An 86 x 68 mm interlock board has three plug headers that reach through slots in a generator's rear panel, and it needs a support fixed to that panel. Take the left of two 5.5 mm panel holes, seen from behind, as datum; the other is 105 mm to its right at the same height. The headers are centred 21, 45 and 69 mm to the right and about 2 mm below the holes. The board's underside is 8 mm below the holes, its rear edge 2 mm from the panel's inner face, and its screws 14 and 90 mm to the right, 22 and 65 mm forward of that face. A metal shelf lies 26 mm below the holes, and another bracket starts 14 mm to their left. Each plug is pushed on with up to 10 N. The yearly number is 600.

The headers sit at the board's rear edge and pass through the panel, so a full-width flange would stand in their way. The upright is cut away over 89 mm, which leaves a 16 mm wide tab at each end. The board's edge fits between the tabs.

Both tabs lie on one bend line and are bent up in a single stroke from laser-cut 2 mm 5052-H32. Each has a hole for an M5 press-in nut, so the tray is screwed on from outside the panel.

Three plugs push with 30 N, 15 mm above the sheet. The two tabs share that at the bend: 30 × 15 / (2 × 16 × 2² / 6) = 21 MPa, which this alloy carries easily.

The deck starts 6 mm in front of the board's rear edge and runs 3 mm past its front edge. Four holes take pressed-in standoffs that hold the board 8 mm above the deck, clear of its soldered pins. The deck's underside also stays 8 mm above the shelf below.

The part in build123d (millimetres):

```python
"""Interlock tray, in the generator's coordinates: x to the right seen from behind, y forward, z up.
The left panel hole is at x = -79, z = 137, and the panel's inner face at y = 2."""

from build123d import *

DOWN = (0, 0, -1)
LEFT = (-1, 0, 0)
RIGHT = (1, 0, 0)
REAR = (0, -1, 0)
FRONT = (0, 1, 0)
PRESS_HOLE = {"Clinch nut M3": 4.2, "Clinch nut M4": 5.4, "Clinch nut M5": 6.4, "Standoff": 4.2, "Switch stud": 3, "Stud": 4,
              "Earth stud": 6}
PCB, STANDOFF = 1.6, 10
WIDTH, DEPTH, HEIGHT, T = 424, 575, 220, 2
SIDE, WALL = WIDTH / 2, WIDTH / 2 - T
FRONT_T = 3
FRONT_Y = DEPTH - FRONT_T
LIP_SCREW = 10.5
COVER_SCREW_X, SIDE_SCREW_Z = (-111, 10, 111), (35, 116, 187)
RACK_H = 221.5
EAR_T = 3
HANDLE_X = 194
HANDLE_SPAN = 140
INLET_X = -149
INLET_Z = 64.5
INLET_HOLES = (32, 103)
RF_X = -25
RF_Z = 38
RF_HOLES = 24.7
WATER_IN, WATER_OUT, PORT_HOLES = (113, 29), (169.5, 117.5), 24
EARTH, HOOK, GUARD_X = (85, 54), (-58, 29), 41
ANALOG, SERIAL, ANALOG_POSTS, SERIAL_POSTS = (-127.3, 161), (-179, 139.4), 47.04, 24.99  # IEC 60807-3 D-sub
MATCH_X = -186.5
REMOTE_X = -152.5
BIAS_X = -164
SYNC_X = -132.5
PLATE_Y, PLATE_LENGTH, PLATE_Z, PLATE_T = 325, 300, 111, 20
PLATE_REAR, PLATE_FRONT, PLATE_TOP = PLATE_Y - PLATE_LENGTH / 2, PLATE_Y + PLATE_LENGTH / 2, PLATE_Z + PLATE_T
RUN_PITCH = WATER_OUT[0] - WATER_IN[0]
RIGHT_RUNS = [WATER_OUT[0] - i * RUN_PITCH for i in range(4)]
LEFT_RUNS = [-95 - i * RUN_PITCH for i in range(2)]  # one on each side of the left bank's transistors
RUNS = RIGHT_RUNS + LEFT_RUNS
MODULE_L = 120
SPREADER_T = 10
MODULE_PITCH = 60
MODULE_HOLES = (60, 44)
GAP = 2
BOARD_HOLES = (108, 44)
FET_X = -12
FET_HOLES = 35.6
MODULE_X, DECK_Z = RUNS[1] + FET_X, PLATE_TOP + SPREADER_T
POST_Y = 21
POST_H = 28
SPLITTER_W = 38
SPLITTER_X = MODULE_X + MODULE_L / 2 + GAP + SPLITTER_W / 2
SPLITTER_HOLES = [(13, y) for y in (-135, -50, 50, 135)]
COMBINER_HOLES = [(x, y) for x in (-31, 31) for y in (-142, -25, 25, 142)]
ROWS = [i * MODULE_PITCH for i in range(-2, 3)]  # the middle row holds the two intermediate stages
STRAP_T = 1
BOX_LEFT = -68
BOX_RIGHT = 86
FILTER_Z = PLATE_Z - STANDOFF - PCB
COUPLER_L = 54
COUPLER_ABOVE = 19
COUPLER_HOLES, COUPLER_FIXING = 42, (42, -15)
LINE_L = 60
SCREEN_Y = 134
CONTROL_Z = 132
INTERFACE_Z = 153.6
INTERLOCK, INTERLOCK_Z = (-70, 4, 16, 72), 129
DRIVER_Z = 157
STACK_HOLES = [(x, y) for x in (-197, -99) for y in (30, 53)]
CONTROL_HOLES = [(x, 126) for x in (-197, -99)]
INTERLOCK_HOLES = [(x, y) for x in (-65, 11) for y in (24, 67)]
DRIVER_HOLES = [(x, y) for x in (89, 179) for y in (23, 83)]
FILTER_HOLES = [(-36, 42), (74, 42), (-36, 118), (74, 152)]
STATUS_HOLES = [(-23, 0), (23, 0)]
SUPPLY_X, SUPPLY_Y, SUPPLY_HOLES = (-52, 52, 156), 340, (64, 258)
PLUS_Y = PLATE_FRONT + 8
PLUS_Z = 59
MINUS_Z = 91
FEED_Z = 195
BAR_T = 3
MAINS_Z, LINE_FILTER_Y, AUX_Y, AUX_Z = 60, 160, 450, 67
MAINS_SHELF_Y = (252, 396)
MAINS_SHELF_Z = 104
MAINS_SHELF_T = 3
CONTACTOR, FUSES = (-138, 308), (-120, 416)
LINE_FILTER_HOLES, CONTACTOR_HOLES, FUSE_HOLES, AUX_HOLES = (124, 52), (92, 34), 74, 55
BREAKER_X, BREAKER_Z, BREAKER_HOLES = -160, 62, (38, 52)
FAN_X, FAN_HOLES, FAN_DEPTH = (-52, 100), 105, 38


def facing(way, points):
    return [Plane(p, z_dir=way).location for p in points]


def on_rear(points, y=0):
    return [Plane.XZ.location * Pos(x, z, -y) for x, z in points]


def grid(at, dx, dy, z=0):
    """The corners of a rectangle about a place, or a pair if one side is 0."""
    return [at * Pos(x, y, z) for x in sorted({-dx / 2, dx / 2}) for y in sorted({-dy / 2, dy / 2})]


def lifted(places, height):
    return [at * Pos(0, 0, height) for at in places]


def behind(screws, grip):
    return [at * Pos(0, 0, -grip) * Rot(180, 0, 0) for at in screws]


def above(points, z):
    return [Pos(x, y, z) for x, y in points]


COVERS = [Location(), Pos(0, 0, HEIGHT) * Rot(0, 180, 0)]
AT_INLET, AT_HOOK, AT_EARTH = on_rear([(INLET_X, INLET_Z), HOOK, EARTH])
AT_RF, *PORTS = on_rear([(RF_X, RF_Z), WATER_IN, WATER_OUT], T)
AT_ANALOG, AT_SERIAL, AT_MATCH, AT_REMOTE, *JACKS = on_rear(
    [ANALOG, SERIAL, (MATCH_X, ANALOG[1]), (REMOTE_X, SERIAL[1]), (BIAS_X, ANALOG[1]), (SYNC_X, SERIAL[1])], 2 * T)
MODULES = [Pos(s * MODULE_X, PLATE_Y + y, DECK_Z) * Rot(0, 0, 180 * ((s > 0) == (y != 0))) for s in (-1, 1) for y in ROWS]
AT_COMBINER = Pos(0, PLATE_Y, DECK_Z)
SPLITTERS = [AT_COMBINER * Rot(0, 0, a) * Pos(SPLITTER_X, 0) for a in (180, 0)]
AT_COUPLER_BOARD = Pos(RF_X, T + COUPLER_L / 2, RF_Z + COUPLER_ABOVE)
SUPPLIES = [Pos(x, SUPPLY_Y, PLATE_Z) * Rot(0, 180, 0) for x in SUPPLY_X]
AT_LINE_FILTER, AT_MAINS_SHELF, AT_AUX, AT_PE = [Plane.YZ.location * Pos(y, z, -WALL) for y, z in (
    (LINE_FILTER_Y, MAINS_Z), (sum(MAINS_SHELF_Y) / 2, MAINS_SHELF_Z - 20), (AUX_Y, AUX_Z), (84, 98))]
AT_CONTACTOR, AT_FUSES = [Plane((*at, MAINS_SHELF_Z), FRONT, DOWN).location for at in (CONTACTOR, FUSES)]  # screws toward the bottom cover
AT_BREAKER, *FANS = on_rear([(BREAKER_X, BREAKER_Z)] + [(x, HEIGHT / 2) for x in FAN_X], FRONT_Y)
BONDS = [Plane.YZ.location * Pos(490, 122, -WALL), *on_rear([(-140, 118)], FRONT_Y)]  # the front panel's earth wire
AT_STATUS = Pos(BREAKER_X, DEPTH - STANDOFF - PCB, 165) * Rot(90, 180, 0)
THERMALS = on_rear([(89, PLATE_Z + PLATE_T / 2)], PLATE_REAR) + behind([Pos(sum(LEFT_RUNS) / 2, 236, PLATE_Z)], 0)  # one at each bank
SHELF_Z, SHELF_FRONT = DRIVER_Z - STANDOFF, 112
SWITCH_HOLES = [(-11.1, 5.15), (11.1, -5.15)]
COVER_PLUNGER = 36  # 2.5 past its switching point, and 2.5 short of its stop
SWITCHES = [Pos(GUARD_X, 18, 2 * T) * Rot(0, 0, 180),  # pressed by the guard that comes with the RF cable
            *on_rear([(120, HEIGHT - T - COVER_PLUNGER)], SHELF_FRONT - T),  # pressed by the top cover
            Plane((-WALL, 330, T + COVER_PLUNGER), REAR, RIGHT).location]  # pressed by the bottom cover
TIES = {  # what each tie mount sticks to, and its place, with the cable along x
    **{f"high {i}": ("Left side-1", Plane.YZ.location * Pos(60 + 140 * i, 182, -WALL)) for i in (1, 2, 3)},
    "low 1": ("Left side-1", Plane.YZ.location * Pos(240, 97, -WALL)),
    "low 2": ("Mains shelf-1", Plane((-194, 350, MAINS_SHELF_Z), FRONT, DOWN).location),
    "line 1": ("Mains shelf-1", Plane((-174, 322, MAINS_SHELF_Z), FRONT, DOWN).location),
    "line 2": ("Auxiliary supply-1", AT_AUX * Pos(-10, 22, 30)),
    "load": ("Auxiliary supply-1", AT_AUX * Pos(-10, -25, 30)),
    "right": ("Right side-1", Plane((WALL, 170, 186), FRONT, LEFT).location),
    "front": ("Front panel-1", *on_rear([(FAN_X[0], 188)], FRONT_Y)),
    "plate": ("Cold plate-1", *on_rear([(-180, PLATE_Z + PLATE_T / 2)], PLATE_REAR)),
    "share": ("Line filter-1", AT_LINE_FILTER * Pos(-3, 20, 65) * Rot(0, 0, 135)),
    "mains": ("Line filter-1", AT_LINE_FILTER * Pos(38, -22, 65)),
    **{f"shelf {i}": ("Filter shelf-1", Pos(x, y, PLATE_Z) * Rot(0, 0, a))
       for i, (x, y, a) in enumerate([(-74, 110, 90), (-5, 100, 0), (-5, 124, 0), (45, 90, 45)], 1)}}
COVER_REAR = [c * Pos(x, 11.5, HEIGHT) for c in COVERS for x in COVER_SCREW_X]
COVER_FRONT = [c * Pos(x, DEPTH - 16, HEIGHT) for c in COVERS for x in COVER_SCREW_X]
SIDE_REAR, SIDE_PLATE, SIDE_COVER, SIDE_FRONT, SIDE_EAR = [
    {s: facing((s, 0, 0), [(s * x, y, z) for y in ys for z in zs]) for s in (-1, 1)} for x, ys, zs in (
        (SIDE, [13], SIDE_SCREW_Z),
        (SIDE, [PLATE_Y + y for y in (-120, -40, 40, 120)], [PLATE_Z + PLATE_T / 2]),
        (SIDE, range(50, 520, 155), [LIP_SCREW, HEIGHT - LIP_SCREW]),
        (SIDE + EAR_T, [DEPTH - 16], [RACK_H / 2 + z for z in (-55, 0, 55)]),
        (SIDE + EAR_T, [DEPTH - 36], [RACK_H / 2 + z for z in (-75, 75)]))]
SIDE_SHELF = facing(RIGHT, [(SIDE, y, SHELF_Z - 10) for y in (50, 90)])
REAR_INTERFACE, REAR_FILTER = on_rear([(-190, 175.5), (-108, 175.5)]), on_rear([(33.5, 99), (110, 99)])
REAR_ROW = on_rear([(x, 137) for x in (-79, 26, 79, 142, 196)])
BLOCK_HOLES = grid(Location(), PORT_HOLES, PORT_HOLES)
COUPLER_FEET = grid(Pos(0, COUPLER_FIXING[1]), COUPLER_FIXING[0], 0)
SHELF_PLATE = facing(DOWN, [(x, PLATE_REAR + 10, PLATE_Z - T) for x in (-79, -16, 16, 89)])
BOX_SCREWS = facing(DOWN, [(x, y, PLATE_Z - 2 * T) for x in (BOX_LEFT - 10, BOX_RIGHT + 10) for y in (50, 125)])
MINUS_PLATE = facing(FRONT, [(x, PLATE_FRONT + BAR_T, PLATE_Z + PLATE_T / 2) for x in (38, 142)])
MINUS_SCREWS = facing(FRONT, [(x, PLATE_FRONT + BAR_T, MINUS_Z) for x in SUPPLY_X])
PLUS_SCREWS = facing(FRONT, [(x, PLUS_Y + BAR_T, PLUS_Z) for x in SUPPLY_X])
FEED_SCREWS = facing(FRONT, [(s * MODULE_X, PLUS_Y + BAR_T, FEED_Z) for s in (-1, 1)])
POST_TOPS = [at * Pos(0, POST_Y, PCB + POST_H + BAR_T) for at in MODULES]
LINE_END = behind([AT_RF], LINE_L + STRAP_T)
SPACERS = [at * Pos(p) for at in SPLITTERS for p in SPLITTER_HOLES] + [AT_COMBINER * Pos(p) for p in COMBINER_HOLES]
SPREADER_SEATS = [s for at in MODULES for s in grid(at, *MODULE_HOLES)]
PLACES = {
    "Cover screw": COVER_REAR + COVER_FRONT + SIDE_COVER[-1] + SIDE_COVER[1],
    "Side screw": SIDE_REAR[-1] + SIDE_REAR[1] + SIDE_SHELF,
    "Plate screw": SIDE_PLATE[-1] + SIDE_PLATE[1],
    "Ear screw": SIDE_FRONT[-1] + SIDE_FRONT[1] + SIDE_EAR[-1] + SIDE_EAR[1],
    "Handle screw": grid(on_rear([(0, HEIGHT / 2)], FRONT_Y)[0], 2 * HANDLE_X, HANDLE_SPAN),
    "Bracket screw": REAR_INTERFACE + REAR_ROW + lifted([AT_RF * at for at in COUPLER_FEET], T),
    "Rear screw": REAR_FILTER + lifted([port * at for port in PORTS for at in BLOCK_HOLES], T),
    "Inlet screw": grid(AT_INLET, *INLET_HOLES, 5),
    "RF socket screw": grid(AT_RF, RF_HOLES, RF_HOLES, 4),
    "Jack post": grid(AT_ANALOG, ANALOG_POSTS, 0, T) + grid(AT_SERIAL, SERIAL_POSTS, 0, T),
    "Transistor screw": [s for at in MODULES for s in grid(at * Pos(FET_X, 0), 0, FET_HOLES, 1.1)],
    "Board screw": [s for at in MODULES for s in grid(at, *BOARD_HOLES, PCB)],
    "Spreader washer": SPREADER_SEATS,
    "Spreader screw": lifted(SPREADER_SEATS, 1),
    "Deck screw": lifted(SPACERS, PCB),
    "RF link": [s for at in MODULES for s in grid(at, MODULE_L + GAP, 0, PCB)],
    "Post washer": POST_TOPS,
    "Post screw": lifted(POST_TOPS, 1),
    "Bus washer": MINUS_SCREWS + PLUS_SCREWS + FEED_SCREWS,
    "Bus screw": lifted(MINUS_SCREWS + PLUS_SCREWS + FEED_SCREWS, 1.5),
    "Return washer": MINUS_PLATE,
    "Return bolt": lifted(MINUS_PLATE, 1.5),
    "Bus nut": behind(FEED_SCREWS, 2 * BAR_T),
    "Supply screw": [s for at in SUPPLIES for s in grid(at, *SUPPLY_HOLES, 4)] + SHELF_PLATE,
    "Box screw": BOX_SCREWS,
    "Screen screw": above([(x, SCREEN_Y - 13) for x in (17, 37)], PLATE_Z + T),
    "Line washer": LINE_END,
    "Line screw": lifted(LINE_END, 1),
    "Stack screw": above(STACK_HOLES, INTERFACE_Z + PCB),
    "Control screw": above(CONTROL_HOLES, CONTROL_Z + PCB),
    "Interlock screw": above(INTERLOCK_HOLES, INTERLOCK_Z + PCB),
    "Driver screw": above(DRIVER_HOLES, DRIVER_Z + PCB),
    "Filter screw": behind(above(FILTER_HOLES, FILTER_Z), 0),
    "Coupler screw": grid(AT_COUPLER_BOARD, COUPLER_HOLES, COUPLER_HOLES, PCB),
    "Status screw": behind([AT_STATUS * Pos(p) for p in STATUS_HOLES], 0),
    "Switch nut": [at * hole for at in SWITCHES for hole in above(SWITCH_HOLES, 10)],
    "Thermal switch screw": [s for at in THERMALS for s in grid(at, 24, 0, 1)],
    "Auxiliary screw": behind(grid(AT_AUX, AUX_HOLES, 0), T),
    "Breaker screw": behind(grid(AT_BREAKER, *BREAKER_HOLES), FRONT_T),
    "Fan screw": [s for at in FANS for s in behind(grid(at, FAN_HOLES, FAN_HOLES), FRONT_T)],
    "Fan nut": [s for at in FANS for s in grid(at, FAN_HOLES, FAN_HOLES, FAN_DEPTH)],
    "Mains nut": grid(AT_LINE_FILTER, *LINE_FILTER_HOLES, 3) + [AT_MAINS_SHELF * Pos(y, 0, MAINS_SHELF_T) for y in (-63, 63)],
    "Shelf nut": grid(AT_CONTACTOR, *CONTACTOR_HOLES, 3) + grid(AT_FUSES, FUSE_HOLES, 0, 3),
    "Tie mount": [at for _, at in TIES.values()],
    "Earth washer": [AT_EARTH, AT_EARTH * Pos(0, 0, 1.6)],
    "Lock washer": [AT_PE, *BONDS],
    "Earth nut": [AT_EARTH * Pos(0, 0, 3.2), *lifted([AT_PE, *BONDS], 2.6)],
}


def standoffs(screw):
    return lifted(PLACES[screw], -PCB - STANDOFF)


PRESSED = [(sheet, kind, at) for sheet, kind, places in (
    ("Rear panel", "Clinch nut M3", behind(COVER_REAR, 2 * T)),
    ("Rear panel", "Clinch nut M4", behind(SIDE_REAR[-1] + SIDE_REAR[1], 2 * T) + behind(PLACES["Inlet screw"], 5 + T)),
    ("Rear panel", "Clinch nut M4", behind(on_rear([(12.5, 13), (GUARD_X, 28.5)]), T)),  # for a guard over the RF plug
    ("Rear panel", "Switch stud", lifted(PLACES["Switch nut"][:2], -10 - T)),
    ("Rear panel", "Earth stud", lifted([AT_EARTH], -T)),
    ("Front panel", "Clinch nut M3", behind(COVER_FRONT, T + FRONT_T)),
    ("Front panel", "Clinch nut M4", behind(SIDE_FRONT[-1] + SIDE_FRONT[1], EAR_T + T + FRONT_T)),
    ("Left side", "Clinch nut M3", behind(SIDE_COVER[-1], 2 * T)),
    ("Left side", "Clinch nut M4", behind(SIDE_EAR[-1], EAR_T + T)),
    ("Left side", "Stud", lifted(PLACES["Mains nut"], -3 - T)),
    ("Left side", "Switch stud", lifted(PLACES["Switch nut"][4:], -10 - T)),
    ("Mains shelf", "Stud", lifted(PLACES["Shelf nut"], -3 - MAINS_SHELF_T)),
    ("Left side", "Earth stud", lifted([AT_PE, BONDS[0]], -T)),
    ("Front panel", "Earth stud", lifted(BONDS[1:], -FRONT_T)),
    ("Right side", "Clinch nut M3", behind(SIDE_COVER[1], 2 * T)),
    ("Right side", "Clinch nut M4", behind(SIDE_EAR[1], EAR_T + T)),
    ("Interface plate", "Clinch nut M5", behind(REAR_INTERFACE, 2 * T)),
    ("Interface plate", "Standoff", above(STACK_HOLES + CONTROL_HOLES, CONTROL_Z - STANDOFF)),
    ("Interlock tray", "Clinch nut M5", behind(REAR_ROW[:2], 2 * T)),
    ("Interlock tray", "Standoff", standoffs("Interlock screw")),
    ("Driver shelf", "Clinch nut M5", behind(REAR_ROW[2:], 2 * T)),
    ("Driver shelf", "Clinch nut M4", behind(SIDE_SHELF, 2 * T)),
    ("Driver shelf", "Switch stud", lifted(PLACES["Switch nut"][2:4], -10 - T)),
    ("Driver shelf", "Standoff", standoffs("Driver screw")),
    ("Filter shelf", "Clinch nut M5", behind(REAR_FILTER, 2 * T)),
    ("Filter shelf", "Clinch nut M4", behind(BOX_SCREWS + PLACES["Screen screw"], 2 * T)),
    ("Filter shelf", "Standoff", standoffs("Filter screw")),
    ("Front panel", "Standoff", standoffs("Status screw"))) for at in places]
PLACES |= {name: [at for _, kind, at in PRESSED if kind == name] for name in PRESS_HOLE}


def fold(plane, points, start, end, t=T):
    """Sheet bent along a middle line, inside radius one thickness, from start to end along the plane's normal."""
    with BuildSketch(plane.offset(start)) as section:
        with BuildLine():
            FilletPolyline(*points, radius=1.5 * t)
        trace(line_width=t)
    extrude(section.sketch, end - start, dir=plane.z_dir)


def block(xs, ys, zs, mode=Mode.ADD):
    with Locations((sum(xs) / 2, sum(ys) / 2, sum(zs) / 2)):
        Box(*[abs(b - a) for a, b in (xs, ys, zs)], mode=mode)


def holes(places, d, depth=9):
    with Locations(*places):
        Cylinder(d / 2, depth, align=(Align.CENTER, Align.CENTER, Align.MAX), mode=Mode.SUBTRACT)


def press_holes(sheet, t=T):
    for kind, d in PRESS_HOLE.items():
        if places := [at for s, k, at in PRESSED if (s, k) == (sheet, kind)]:
            holes(lifted(places, t), d, 2 * t)


y, z = 1.5 * T, INTERLOCK_Z - STANDOFF + T / 2
left, right = [at.position.X for at in REAR_ROW[:2]]
with BuildPart() as tray:
    fold(Plane.YZ, [(y, 146), (y, z), (INTERLOCK[3] + 3, z)], left - 8, right + 8)
    block((left + 8, right - 8), (0, 10), (z - T, 146), Mode.SUBTRACT)
    press_holes("Interlock tray")

result = tray.part
```
